The top cover closes a mini servo's gearbox and carries the servo on its brackets. Heights are from the servo's base, x from its middle, in mm.

- Case below: 29.5×14, seam z 20, pilot 27.56×12.06×0.7, O-ring cord 0.5. Four M1.6 screws at 25.1×9.6 reach z 24.
- Brackets: 31 apart, top face z 24.7, M2 holes at 36.4×7.
- Output, x -6.6: wheel 11.7 across; bearing 10×2.5 from z 28.6, 123 N; shaft 5.95 from z 31.3 to 32.7, O-ring 5.8×0.8; horn from z 33.3.
- Gear pins to z 29.3: 1.5 at x 0.89, 1.2 at x 7.64. Their distance scatters by 0.04. Top shims end at z 28.3.
- Wheels 11.1 across: x 0.89, up to z 28.1; x 7.64, z 21.8 to 22.6.

It takes 0.73 N m about the output, in water and grit to IP67. We build 1,500 a year.

Horn load enters at the upper bearing and leaves at the brackets, so bearing seat and mounting tabs belong in one piece. I mill it from 6061-T6 in two set-ups, gear side first. The tabs are 1.9 thick with four 2.5 holes, and an open slot between each pair.

The gear room is 12.1 wide, which gives the output wheel 0.2 all round and leaves 0.95 walls. A second pocket, 11.4 across, reaches further toward the end and clears the low wheel. The ceiling at z 28.3 backs the shims, and a pad thickens it to 1.7 round the pin seats. The 1.5 pin gets a round seat. The 1.2 pin gets a slot 0.1 longer than its width along the line of centres, to absorb the scatter.

The boss is 11.8 and then 10 across. Its 7.3 groove squeezes the shaft's O-ring by about 15 %. At the seam, a gland 0.4 high squeezes the 0.5 cord by 20 %. Screw threads run to z 25.5, beyond the tips.

The model, in FreeCAD:

```python
"""Top cover."""

import math
import FreeCAD as App
import Part
from FreeCAD import Vector

LENGTH, WIDTH, HEIGHT = 29.5, 14, 29
CORNER_R = 1.3
TOP_SEAM = 20
OUTPUT_X = -6.6
SKIRT, SKIRT_R = 0.35, 1
GLAND_W = 0.6
GLAND_H = 0.4
PILOT_H = 0.7
PILOT_R = 0.8
WALL = SKIRT + GLAND_W
INSIDE_W = WIDTH - 2 * WALL
DECK_TOP = TOP_SEAM + PILOT_H
SCREW_INSET = 2.2
SCREW_PITCH = (LENGTH - 2 * SCREW_INSET, WIDTH - 2 * SCREW_INSET)
SCREW_D = 1.6
SCREW_LEAD = 0.35
SCREW_TAP_TOP, SCREW_DRILL_TOP = 25.5, 26.6  # the tap's lead lies beyond the longest screw's tip
SHOULDER_CHAMFER = 0.4
TAB_SPAN, TAB_Z, TAB_T, TAB_CHAMFER = 40.4, 24.7, 1.9, 0.15
MOUNT_PITCH, MOUNT_HOLE = (36.4, 7), 2.5
SLOT_W, SLOT_X = 2.2, 16.9
PAD_W, PAD_END, PAD_R, PAD_TOP, PAD_CHAMFER = 10, 13.2, 4, 30, 0.3
PAD_RING_D, PAD_BLEND = 12.8, 1.1
BOSS_STEPS = ((11.8, 31.9, 0.4), (10, 33.2, 0.5))  # diameter, top, chamfer
BOSS_TOP = BOSS_STEPS[-1][1]
SHAFT_HOLE = 6.4
SHAFT_HOLE_L = 0.3
GEAR_CEILING = 28.3
LEAD_IN = 0.2
TIP_ROOM = 0.15
MODULE = 0.3  # of the gears, which place the pins and size the low wheel's pocket
PRESSURE_ANGLE = 20
SHIFT = 0.5
TOPPING = 0.1
FIRST_PINION, SECOND_WHEEL = (9, SHIFT), (36, -SHIFT)  # teeth, shift
THIRD_PINION, OUTPUT_WHEEL = (12, SHIFT), (37, 0)


def involute(angle):
    return math.tan(angle) - angle


def centre_distance(pinion, wheel):
    """Shifts that don't cancel raise the working pressure angle, and set the axes further apart."""
    alpha = working = math.radians(PRESSURE_ANGLE)
    teeth, shift = pinion[0] + wheel[0], pinion[1] + wheel[1]
    goal = involute(alpha) + 2 * math.tan(alpha) * shift / teeth
    for _ in range(5):
        working -= (involute(working) - goal) / math.tan(working) ** 2
    return round(MODULE * teeth / 2 * math.cos(alpha) / math.cos(working), 2)


def tip_d(gear):
    teeth, shift = gear
    return MODULE * (teeth + 2 + 2 * shift) - (TOPPING if shift > 0 else 0)


CENTRE_X = OUTPUT_X + centre_distance(THIRD_PINION, OUTPUT_WHEEL)
FAR_X = CENTRE_X + centre_distance(FIRST_PINION, SECOND_WHEEL)
CENTRE_PIN_D = 1.5
FAR_PIN_D = 1.2
PIN_SEAT_TOP = 29.5
PIN_PLAY = 0.01
FAR_SLOT_TRAVEL = 0.1
HAT_Z = 21.8
HAT_RIM = 0.8
BRIM_ROOM_D, BRIM_ROOM_TOP = tip_d(SECOND_WHEEL) + 2 * TIP_ROOM, HAT_Z + HAT_RIM + 2 * TIP_ROOM
UPPER_BEARING_D, UPPER_BEARING_W, UPPER_BEARING_LAND, UPPER_BEARING_Z = 10, 2.5, 8.8, 28.6  # MR106
END_PLAY, RING_RELIEF = 0.1, 0.15
UPPER_SEAT_TOP = UPPER_BEARING_Z + UPPER_BEARING_W + END_PLAY
SEAL_GROOVE_D, SEAL_GROOVE = 7.3, (31.65, 32.6)
SEAL_LAND_D, SEAL_LEAD_IN = 6.15, 0.1


def top_edges(shape):
    top = max(e.CenterOfMass.z for e in shape.Edges)
    return [e for e in shape.Edges if e.CenterOfMass.z > top - 1e-5]


def grid(pitch):
    return [(x * pitch[0] / 2, y * pitch[1] / 2) for x in (-1, 1) for y in (-1, 1)]


def cylinder(d, x, y, low, high):
    return Part.makeCylinder(d / 2, high - low, Vector(x, y, low))


def rounded_box(length, width, radius, low, high):
    box = Part.makeBox(length, width, high - low, Vector(-length / 2, -width / 2, low))
    return box.makeFillet(radius, [e for e in box.Edges if e.BoundBox.ZLength > (high - low) / 2])


def slot(x, travel, width, low, high):
    """A slot along x, with travel between the centres of its ends."""
    r, left, right = width / 2, x - travel / 2, x + travel / 2
    a, b = Vector(left, -r, low), Vector(right, -r, low)
    c, d = Vector(right, r, low), Vector(left, r, low)
    edges = [
        Part.LineSegment(a, b).toShape(),
        Part.Arc(b, Vector(right + r, 0, low), c).toShape(),
        Part.LineSegment(c, d).toShape(),
        Part.Arc(d, Vector(left - r, 0, low), a).toShape(),
    ]
    return Part.Face(Part.Wire(edges)).extrude(Vector(0, 0, high - low))


def outline(low, high, inset=0, radius=CORNER_R):
    """The case in plan, drawn in by inset."""
    return rounded_box(LENGTH - 2 * inset, WIDTH - 2 * inset, radius, low, high)


def make_tabs():
    low, high = TAB_Z, TAB_Z + TAB_T
    tabs = rounded_box(TAB_SPAN, WIDTH, CORNER_R, low, high)
    for side in (1, -1):
        tabs = tabs.cut(slot(side * (SLOT_X + TAB_SPAN / 2), TAB_SPAN, SLOT_W, low, high))
    for x, y in grid(MOUNT_PITCH):
        tabs = tabs.cut(cylinder(MOUNT_HOLE, x, y, low, high))
    return tabs.makeChamfer(TAB_CHAMFER, top_edges(tabs))


def make_pad():
    ring, half = PAD_RING_D / 2, PAD_W / 2
    blend_y = half + PAD_BLEND
    blend_x = math.sqrt((ring + PAD_BLEND) ** 2 - blend_y ** 2)  # from the output axis
    touch = math.atan2(blend_y, blend_x)
    middle = (touch + math.pi + 1.5 * math.pi) / 2
    corner_x, corner_y = PAD_END - PAD_R, half - PAD_R
    diagonal = PAD_R * math.sqrt(0.5)

    # one side, from the end of the pad to the ring
    side = [
        Vector(PAD_END, corner_y, HEIGHT),
        Vector(corner_x + diagonal, corner_y + diagonal, HEIGHT),
        Vector(corner_x, half, HEIGHT),
        Vector(OUTPUT_X + blend_x, half, HEIGHT),
        Vector(OUTPUT_X + blend_x + PAD_BLEND * math.cos(middle), blend_y + PAD_BLEND * math.sin(middle), HEIGHT),
        Vector(OUTPUT_X + ring * math.cos(touch), ring * math.sin(touch), HEIGHT),
    ]
    other = [Vector(p.x, -p.y, p.z) for p in side]
    edges = [
        Part.LineSegment(other[0], side[0]).toShape(),
        Part.Arc(side[0], side[1], side[2]).toShape(),
        Part.LineSegment(side[2], side[3]).toShape(),
        Part.Arc(side[3], side[4], side[5]).toShape(),
        Part.Arc(side[5], Vector(OUTPUT_X - ring, 0, HEIGHT), other[5]).toShape(),
        Part.Arc(other[5], other[4], other[3]).toShape(),
        Part.LineSegment(other[3], other[2]).toShape(),
        Part.Arc(other[2], other[1], other[0]).toShape(),
    ]
    pad = Part.Face(Part.Wire(edges)).extrude(Vector(0, 0, PAD_TOP - HEIGHT))
    return pad.makeChamfer(PAD_CHAMFER, top_edges(pad))


body = outline(TOP_SEAM, HEIGHT)
cover = body.makeChamfer(SHOULDER_CHAMFER, top_edges(body))
cover = cover.fuse(make_tabs()).removeSplitter()
cover = cover.fuse(make_pad()).removeSplitter()
for d, top, edge in BOSS_STEPS:
    boss = cylinder(d, OUTPUT_X, 0, PAD_TOP, top)
    cover = cover.fuse(boss.makeChamfer(edge, top_edges(boss))).removeSplitter()

gland = outline(TOP_SEAM, TOP_SEAM + GLAND_H, SKIRT, SKIRT_R)
recess = outline(TOP_SEAM, DECK_TOP, WALL, PILOT_R)
room = slot(0, -2 * OUTPUT_X, INSIDE_W, TOP_SEAM, GEAR_CEILING)
brim_room = cylinder(BRIM_ROOM_D, FAR_X, 0, TOP_SEAM, BRIM_ROOM_TOP)

# bearing seat and seal bore, each with its lead-in
seat, land, bore = UPPER_BEARING_D / 2, UPPER_BEARING_LAND / 2, SEAL_LAND_D / 2
relief = UPPER_SEAT_TOP + RING_RELIEF
profile = [(0, GEAR_CEILING), (seat + LEAD_IN, GEAR_CEILING), (seat, GEAR_CEILING + LEAD_IN),
           (seat, UPPER_SEAT_TOP), (land, UPPER_SEAT_TOP), (land, relief), (bore + SEAL_LEAD_IN, relief),
           (bore, relief + SEAL_LEAD_IN), (bore, BOSS_TOP), (0, BOSS_TOP), (0, GEAR_CEILING)]
section = Part.Face(Part.makePolygon([Vector(OUTPUT_X + r, 0, z) for r, z in profile]))
output_bore = section.revolve(Vector(OUTPUT_X, 0, 0), Vector(0, 0, 1), 360)

cuts = [gland, recess, room, brim_room, output_bore]
for d, low, high in ((SEAL_GROOVE_D, *SEAL_GROOVE), (SHAFT_HOLE, BOSS_TOP - SHAFT_HOLE_L, BOSS_TOP)):
    cuts.append(cylinder(d, OUTPUT_X, 0, low, high))

# pin seats
cuts.append(cylinder(CENTRE_PIN_D + PIN_PLAY, CENTRE_X, 0, GEAR_CEILING, PIN_SEAT_TOP))
cuts.append(slot(FAR_X, FAR_SLOT_TRAVEL, FAR_PIN_D + PIN_PLAY, GEAR_CEILING, PIN_SEAT_TOP))

for x, y in grid(SCREW_PITCH):
    cuts.append(cylinder(SCREW_D, x, y, DECK_TOP, SCREW_TAP_TOP))
    cuts.append(cylinder(SCREW_D - SCREW_LEAD, x, y, DECK_TOP, SCREW_DRILL_TOP))

for tool in cuts:
    cover = cover.cut(tool)

result = cover.removeSplitter()
Part.show(result)
```
